Holds three position switches under a turning cam on a robot's shoulder. The origin is the shaft axis at the cam's underside; x is to the right, y toward the column, z up.
- Switches: M8x1, 45 mm long, upright, with their faces 1 mm below the cam. Centres at (−35.6, −18.2), (−39.5, 6.3) and (24.1, 31.9).
- Each gap must be adjustable, then locked.
- Fixing: a cast rib with its flank at x = 10. Two M4 threads in it at y = 56 and 76, z = 17.
- The rib's lower edge slopes from z = 4 at y = 47 to z = −15 at y = 85.
- A motor 81 mm across hangs at (0, −89).
- Load: three switches of 14 g and their leads, with some vibration.
- Indoors; 400 needed yearly.

The switches point up and the rib's flank is upright, so one bend does the job. The bracket is laser-cut from 3 mm DC01, bent once and zinc-plated.

Its upright leg lies on the flank and takes two M4 screws. The shelf runs below the rib and then widens under the cam to reach all three centres. Its front edge is cut on a slant from the left pair of switches to the single one on the right, which keeps it well away from the motor.

The shelf's top is 23 mm below the cam, so about half of each 45 mm switch stands above it. The holes are threaded M8x1: turning a switch sets its gap by 1 mm a turn, and a nut under the shelf locks it. The threads are cut in a jig after bending, so their positions hold relative to the leg.

The part in CadQuery (millimetres):

```python
"""Switch bracket. The origin is on the shaft axis, 323 mm below the cam's underside."""

import math
import cadquery as cq

CLEAR = {3: 3.4, 4: 4.5, 5: 5.5, 6: 6.6, 8: 9, 10: 11, 12: 13.5}


def polar(r, angle):
    return (r * math.cos(math.radians(angle)), r * math.sin(math.radians(angle)))


SHOULDER_SWING = 200
SWITCH_THREAD = (8, 1)
OVERRUN = 6
JAW_WEB_HALF = 10
HEAD_SWITCH_HOLES = [(y, 340) for y in (56, 76)]
CAM_LOBE = 30
CAM_HOME = 192
CAM_TRACK = 40
SHOULDER_SWITCHES = [polar(CAM_TRACK, CAM_HOME + a) for a in (CAM_LOBE / 2, -CAM_LOBE / 2 - OVERRUN, SHOULDER_SWING + CAM_LOBE / 2 + OVERRUN)]  # home and two overruns
SWITCH_SHELF_Z, SWITCH_BRACKET_T = 297, 3


def raise_plan(points, z0, z1):
    """A polygon plate; a corner (x, y, r) is rounded by its own r."""
    plate = cq.Workplane("XY", origin=(0, 0, z0)).polyline([p[:2] for p in points]).close().extrude(z1 - z0)
    for x, y, *r in points:
        if r:
            plate = plate.edges(cq.selectors.NearestToPointSelector((x, y, (z0 + z1) / 2))).fillet(r[0])
    return plate


t, screws = SWITCH_BRACKET_T, HEAD_SWITCH_HOLES
y0, y1 = screws[0][0] - 9, screws[1][0] + 9
inner, outer = JAW_WEB_HALF, JAW_WEB_HALF + t
top = screws[0][1] + 8

# The bent strip
strip = (
    cq.Workplane("XZ", origin=(0, y0, 0))
    .polyline([
        (-20, SWITCH_SHELF_Z),
        (outer, SWITCH_SHELF_Z),
        (outer, top),
        (inner, top),
        (inner, SWITCH_SHELF_Z + t),
        (-20, SWITCH_SHELF_Z + t),
    ])
    .close()
    .extrude(-(y1 - y0))
    .edges(cq.selectors.NearestToPointSelector((outer, (y0 + y1) / 2, SWITCH_SHELF_Z)))
    .fillet(2 * t)
    .edges(cq.selectors.NearestToPointSelector((inner, (y0 + y1) / 2, SWITCH_SHELF_Z + t)))
    .fillet(t)
)

shelf = raise_plan(
    [(-49, -28, 8), (-28, -28, 8), (34, 25, 8), (34, 42, 6), (2, 42, 2), (2, 60), (-20, 60), (-49, 14, 8)],
    SWITCH_SHELF_Z,
    SWITCH_SHELF_Z + t,
)

# Holes through the sheet
screw_holes = cq.Workplane("YZ", origin=(inner - 1, 0, 0)).pushPoints(screws).circle(CLEAR[4] / 2).extrude(t + 2)
switch_holes = (
    cq.Workplane("XY", origin=(0, 0, SWITCH_SHELF_Z - 1))
    .pushPoints(SHOULDER_SWITCHES)
    .circle(SWITCH_THREAD[0] / 2)
    .extrude(t + 2)
)

result = strip.union(shelf).cut(screw_holes).cut(switch_holes)
```
